Each shelf of a round delivery robot has a lit edge at both of its open sides, so that patients see where to reach in. This part spreads the light of an LED strip, 4 mm high and 2 thick, along that edge. The shelf is a 4 mm aluminium plate with a round edge of 236 mm radius, and its top face is the datum for height. The opening in front is 93 degrees wide, in a wall of 246 mm inside radius that is lowered past the shelves during assembly. Trays slide over the edge and may rest on it with 100 N, and every millimetre under the shelf costs tray height. Drinks get spilt there. 1,200 a year.

Trays slide across the joint, so the part must end flush with the shelf and still get light from below. It is an arc of tinted cast acrylic, 93 degrees long and 10 mm high, from 222 to 242 mm radius. That leaves 4 mm for the wall to pass. Routing from sheet suits it, as all its cuts come from one side.

A rebate 4 mm deep, out to 236.2 mm radius, takes the shelf's edge. The shelf lies on the inner part of the guide, which is bonded under it, and the outer lip of 5.8 mm shows as the lit edge.

Under the shelf runs a groove, 3 mm wide and 4.4 deep. The strip sticks to its inner wall and shines outward through 14 mm of acrylic, which blends the single lights into a line. The shelf closes the groove from above against spills, and 1.6 mm of acrylic closes it below.

CAD program (build123d, mm):

```python
"""Light guide. z = 0 is the shelf's top."""

from build123d import *

SHELF_T = 4
SHELF_R = 236
GUIDE_R, GUIDE_H, GUIDE_ANGLE = (222, 242), 10, 93
LIGHT_GROOVE_R = 225
LIGHT_GROOVE = (3, 4.4)


def arc_bar(r0, r1, z0, z1, angle):
    with BuildPart() as bar:
        with BuildSketch(Plane.XZ.rotated((0, 0, -angle / 2))):
            with Locations((r0, z0)):
                Rectangle(r1 - r0, z1 - z0, align=Align.MIN)
        revolve(axis=Axis.Z, revolution_arc=angle)
    return bar.part


GUIDE_REBATE = SHELF_R + 0.2

with BuildPart() as guide:
    add(arc_bar(*GUIDE_R, -GUIDE_H, 0, GUIDE_ANGLE))
    Hole(GUIDE_REBATE, SHELF_T)
    add(arc_bar(LIGHT_GROOVE_R, LIGHT_GROOVE_R + LIGHT_GROOVE[0], -SHELF_T - LIGHT_GROOVE[1], 0, GUIDE_ANGLE + 2), mode=Mode.SUBTRACT)

result = guide.part
```
